- Guides a small sprung pin that finds a notch on the next link of a robot arm, so that a joint can be set to zero.
- Screws into an M8 hole; the datum is the face round that hole. On one joint this face is the floor of a well 26 mm across and 36 deep.
- The notched face passes 14 mm below the datum, and the housing must stay 2 mm clear of it.
- Pin: 3 mm, 25 long, with a head 6 across and 3 high. At rest its tip is level with the housing's lower end.
- Spring: 6 mm outside, 8 long when fitted, under the head.
- A bronze bush, 4 × 8 × 3 mm, closes the outer end and guides the probe.
- Forces: a few newtons. Five in a robot, 10,000 a year.

At 10,000 a year with hardly any load, machining time decides, so this is free-cutting steel, turned complete from bar.

The lower end lies 12 mm below the seat, which leaves the 2 mm to the notched face. Of that length 9.5 mm carry the M8 thread, and a 6 mm undercut lets the 16 mm collar seat squarely. The collar fixes the height, so a replacement needs no adjustment. A round collar would give no spanner a hold, and in the 26 mm well fingers can't turn it either. So the bar is hexagonal, 14 mm across flats, and the collar keeps its flats over the whole 6 mm height, which takes no milling; a deep socket, about 20 mm outside, reaches it over the 12 mm outer end. 5 N m is enough: the 25 N m of a common M8 screw would tear the bored neck at the undercut.

Inside, a 3.05 mm bore guides the pin over 14 mm, nearly five times its diameter, which keeps the tip from wandering in the notch. Above it the bore opens to 8 mm, and its floor is the spring's seat. Spring 8, head 3 and bush 3 add up to the 14 mm of that chamber, so the pressed-in bush also keeps pin and spring inside. Round the chamber the outside is 12 mm, a 2 mm wall.

CAD program (FreeCAD, mm):

```python
"""Gauge cartridge."""

import math

import FreeCAD as App
import Part
from FreeCAD import Vector


def turned(points):
    """Revolves (radius, height) about z."""
    corners = [Vector(0, r, z) for r, z in points]
    face = Part.Face(Part.makePolygon(corners + corners[:1]))
    return face.revolve(Vector(0, 0, 0), Vector(0, 0, 1), 360)


GAUGE_PIN = (3, 6, 3)
GAUGE_BUSH = (4, 8, 3)
SPRING_SEAT = 2
HEXAGON = (14, 6)  # the collar's: across flats, as the bar, and height


def make_gauge_cartridge():
    across, high = HEXAGON
    start, end = -12, 16
    lead = 0.1
    pitch = 1.25
    tip = 0.75 * pitch
    pin = (GAUGE_PIN[0] + 0.05) / 2
    bush = GAUGE_BUSH[1] / 2

    outside = [
        (4 - tip, start), (4, start + tip), (4, -2.5),
        (3, -2.5), (3, 0),
        (8 - lead, 0), (8, lead), (8, high - lead), (8 - lead, high),
        (6, high), (6, end - lead), (6 - lead, end),
    ]
    bore = [
        (pin + lead, start), (pin, start + lead),
        (pin, SPRING_SEAT - lead), (pin + lead, SPRING_SEAT),
        (bush, SPRING_SEAT), (bush, end - lead), (bush + lead, end),
    ]
    cartridge = turned(outside + bore[::-1])

    # what lies outside the collar's flats
    radius = across / math.sqrt(3)
    corners = [
        Vector(radius * math.cos(math.radians(a)), radius * math.sin(math.radians(a)), 0)
        for a in range(0, 360, 60)
    ]
    hexagon = Part.Face(Part.makePolygon(corners + corners[:1])).extrude(Vector(0, 0, high))
    outer = Part.makeCylinder(across, high).cut(hexagon)
    return cartridge.cut(outer).removeSplitter()


result = make_gauge_cartridge()
Part.show(result)
```
